- When a slider is taken out of its rail, this part keeps a row of 3.175 mm balls from falling out of its side. In the rail it must touch nothing.
- Datum: the slider's middle x = 0, centreline y = 0, machine plate z = 0. The balls' centres lie at y = 19.15, z = 15.
- Room outside the balls: a slot in the rail, 1 mm high about z = 15, out to y = 21.5.
- A plastic cap sits at each end; their outer faces are at x = ±34.4. At z = 15 each has a slot 0.5 deep and 0.6 high in that face, running in from its side at y = 18.7. Behind a wall that ends at y = 17.2 lies a pocket 3.4 deep. Steel plates cover both faces afterwards.
- It goes on without tools. 3,000 a year.

Between the balls, which reach y = 20.74, and the slot's end at 21.5 there is only 0.76 mm. A 0.5 mm wire centred at y = 21.05 fits, with 0.06 to the balls and 0.2 to the rail. 

The wire is a flat U, 68.3 long over its centreline, bent from 301 spring steel. Its bends have a 2.3 radius and lead the legs into the caps' slots, where the 0.5 wire lies flush. Each leg ends in a hook, 1.6 long and turned 30° toward the slider, so its tip drops 0.8 into the pocket behind the wall.

The legs are sprung in by hand. Once the steel plate covers the slot, the hook can't lift out, so the wire needs no screw or glue.

The model, in build123d:

```python
"""Retainer wire. Keeps the loaded balls in the slider while it is out of the rail; its legs are sprung into the end caps.

The origin is the middle of the long run's centreline: x = 0, y = 21.05, z = 15 from the brief's datum. The legs point to -y, toward the slider's centreline.
"""

from build123d import *

WIRE_D = 0.5
WIRE_LEG = 4.5
WIRE_BEND = 2.3
HOOK_L, HOOK_ANGLE = 1.6, 30  # each leg ends in a hook behind the cap's wall, where the backing plate locks it
BODY_L = 48
CAP_L = 10.4
PLATE_AT = BODY_L / 2 + CAP_L


def both_sides(half):
    """The corners of a path that is symmetric about x = 0, from those of its left half."""
    return half + [(-p[0], *p[1:]) for p in reversed(half)]


WIRE_X = PLATE_AT - WIRE_D / 2
HOOK_WAY = Vector(0, 1, 0).rotate(Axis.Z, HOOK_ANGLE)  # from the tip toward the leg
HOOK_TIP = Vector(-WIRE_X, -WIRE_LEG, 0) - HOOK_WAY * HOOK_L

with BuildPart() as wire:
    with BuildLine():
        FilletPolyline(*both_sides([(HOOK_TIP.X, HOOK_TIP.Y), (-WIRE_X, -WIRE_LEG), (-WIRE_X, 0)]), radius=WIRE_BEND)
    with BuildSketch(Plane(HOOK_TIP, z_dir=HOOK_WAY)):
        Circle(WIRE_D / 2)
    sweep()

result = wire.part
```
